Each of the eight channels in a pipetting head needs a barrel that guides a 4 mm piston and carries a disposable tip, pressed on with up to 15 N; the tip's mouth is 5.25 mm wide, narrows to 4.6 mm over 9 mm, and may stand 0.48 mm off centre. Measured up from the barrel's lower end, the piston's tip moves between 13 and 36 mm, a plate from 30 to 40 mm holds the barrel in a 6.55 mm hole with a seat 7.8 mm across and 4 mm deep at its top, and a block with a 4.5 mm hole lies on that plate and closes in the piston's O-ring, 3.8 mm inside with 1 mm cord. A sprung tip stripper with a 6.1 mm hole slides along the barrel and must stop with its upper face round that hole at 12 mm; 2,400 barrels are needed a year.

Tip cone, piston bore and seal seat must share one axis, so I turn the barrel in one piece from stainless steel 303.

The cone widens by 0.07 mm per millimetre, nearly like the tip, and meets its mouth about 7 mm up. Its end is rounded down to 3.3 mm, so it finds a tip that is (5.25 - 3.3) / 2 = 0.975 mm off, twice what is asked.

Above the cone, a 5.8 mm nose leaves the stripper's hole 0.15 mm of play all round. At 12 mm the barrel steps up to 6.5 mm, which the stripper's hole cannot pass. A collar 7.6 mm across and 4 mm high fills the plate's seat, and the block above takes the push of the tip.

The bore is reamed to 4.1 mm. The piston can stray only 0.05 mm, against a seal squeeze of 0.2 mm in the 5.6 mm gland. Reaming ends 1.5 mm below the piston's lowest point. Below that, a 1.5 mm airway keeps the trapped air small and the cone's wall thick.

CAD program (CadQuery, mm):

```python
"""Barrel. Its reamed bore centres the piston in the O-ring."""

import cadquery as cq

HEAD_Z = (40, 115)
CONE_D, CONE_L, CONE_TAPER = 4.75, 8, 0.07  # tip cone 200
POINT_D, POINT_L, POINT_R = 3.3, 1.5, 2  # the rounded end finds a tip that is 0.9 off
NOSE_D, BARREL_D, COLLAR_D, COLLAR_L, BARREL_BORE, AIRWAY, BORE_END = 5.8, 6.5, 7.6, 4, 4.1, 1.5, 11
GLAND = (5.6, 1.3)
STRIPPER_Z = (8.2, 13.5)
RECESS = (88, 7, 1.5)
SHOULDER_Z = STRIPPER_Z[1] - RECESS[2]
BARREL = [*[(CONE_D + CONE_TAPER * z, z) for z in (POINT_L, CONE_L)], (NOSE_D, STRIPPER_Z[0]), (NOSE_D, SHOULDER_Z), (BARREL_D, SHOULDER_Z),
          (BARREL_D, HEAD_Z[0] - COLLAR_L), (COLLAR_D, HEAD_Z[0] - COLLAR_L), (COLLAR_D, HEAD_Z[0])]

gland, core = HEAD_Z[0] - GLAND[1], BARREL_BORE - 0.2
corners = [*BARREL, (GLAND[0], HEAD_Z[0]), (GLAND[0], gland), (BARREL_BORE, gland), (BARREL_BORE, BORE_END + 0.5), (core, BORE_END + 0.5), (core, BORE_END),
           (AIRWAY, BORE_END - 0.7), (AIRWAY, 0), (POINT_D, 0)]
wall = [(d / 2, z) for d, z in corners]

result = (
    cq.Workplane("XZ")
    .polyline(wall)
    .radiusArc(wall[0], -POINT_R)
    .close()
    .revolve(360, (0, 0), (0, 1))
)
```
